Close the cable room on top of a welding robot's turning head, against spatter and dust. With x forward and y left from the turning axis, the cast rim's outer edge is the tangent line round these circles (x, y, radius): (42, 184, 24), (−100, 163, 45), (−30, 0, 200), (−76, −168, 30), (−64, −118, 18), (0, 0, 104, hollow), (80, 130, 18). A soft gasket lies on the rim. The rim has M5 threads at (50, 200), (−30, 202), (−115, 199), (−196, 101), (−224, 0), (−196, −101), (−76, −192) and (−110, 0), and two more at (−60, 92) and (−25, 107) that also hold a motor guard. Cable fittings pass through: M25 at (54, 146) and (22, 174), M32 at (−86, −152), M20 at (−166, −96) and (−118, −126), and an M8 cable eye at (−88, 178). They pull with the weight of moving cables. 1,500 a year.

All fittings enter from above and the rim is flat, so a flat plate does the job. It is mild steel, cut by laser, tapped and painted; an outline with a hollow side costs the laser nothing extra.

The plate is 4 mm thick. That gives 4 / 1.5 = 2.7 turns of thread to the M20, M25 and M32 fittings, so each stands firm while it is tightened; lock nuts below can back up those that cables pull on. The thickness also helps to keep the gasket pressed between screws, which stand up to 195 mm apart.

The edge overhangs the rim by 1 mm all round, which covers the scatter of a cast edge. All ten screw holes are 5.5 mm, so the plate can shift a little to find the threads. The motor guard shares two of these screws and needs no holes of its own.

CAD program (build123d, mm):

```python
"""Head cover."""

import math
from collections import namedtuple
from build123d import *

CLEARANCE = {3: 3.4, 4: 4.5, 5: 5.5, 6: 6.6, 8: 9, 10: 11, 12: 13.5, 16: 18}
PLATE = 4
CABLE_ROOM = [(42, 184, 24), (-100, 163, 45), (-30, 0, 200), (-76, -168, 30), (-64, -118, 18), (0, 0, -104), (80, 130, 18)]
HEAD_COVER_SCREWS = [(50, 200), (-30, 202), (-115, 199), (-196, 101), (-224, 0), (-196, -101), (-76, -192), (-110, 0)]
MOTOR_GUARD_SCREWS = [(-60, 92), (-25, 107)]
CONDUIT_GLANDS = [(54, 146), (22, 174)]
WELD_BUSHING = (-166, -96)
POWER_GLAND, LEAD_GLAND = (-86, -152), (-118, -126)  # split glands, whose holes pass the motors' plugs
CABLE_EYE = (-88, 178)


def polar(radius, angle, at=(0, 0)):
    return at[0] + radius * math.cos(math.radians(angle)), at[1] + radius * math.sin(math.radians(angle))


def inset(circles, by):
    return [(u, v, r - by) for u, v, r in circles]


def outline(circles):
    """The face inside a chain of circles."""
    pairs = list(zip(circles, circles[1:] + circles[:1]))
    with BuildSketch() as sketch:
        if len(circles) == 1:
            with Locations(circles[0][:2]):
                Circle(circles[0][2])
        else:
            normals = [math.degrees(math.atan2(b[1] - a[1], b[0] - a[0]) - math.acos((a[2] - b[2]) / math.dist(a[:2], b[:2]))) for a, b in pairs]
            with BuildLine():
                for (a, b), before, after in zip(pairs, normals[-1:] + normals, normals):
                    turn = (after - before) % 360 if a[2] > 0 else -((before - after) % 360)
                    ThreePointArc(*(polar(a[2], before + turn * part, a) for part in (0, 0.5, 1)))
                    Line(polar(a[2], after, a), polar(b[2], after, b))
            make_face()
    return sketch.face()


Blank = namedtuple("Blank", "circles thick holes windows tapped", defaults=[(), ()])  # holes: (points, d); tapped: (points, d, pitch)
HEAD_COVER = Blank(inset(CABLE_ROOM, -1), PLATE, [(HEAD_COVER_SCREWS + MOTOR_GUARD_SCREWS, CLEARANCE[5])], [],
                   [(CONDUIT_GLANDS, 25, 1.5), ([POWER_GLAND], 32, 1.5), ([WELD_BUSHING, LEAD_GLAND], 20, 1.5), ([CABLE_EYE], 8, 1.25)])
blank = HEAD_COVER

with BuildPart() as piece:
    extrude(outline(blank.circles), blank.thick)
    for window in blank.windows:
        extrude(outline(window), blank.thick, mode=Mode.SUBTRACT)
    for points, d, *_ in (*blank.holes, *blank.tapped):
        with Locations(*points):
            Hole(d / 2)

result = piece.part
```
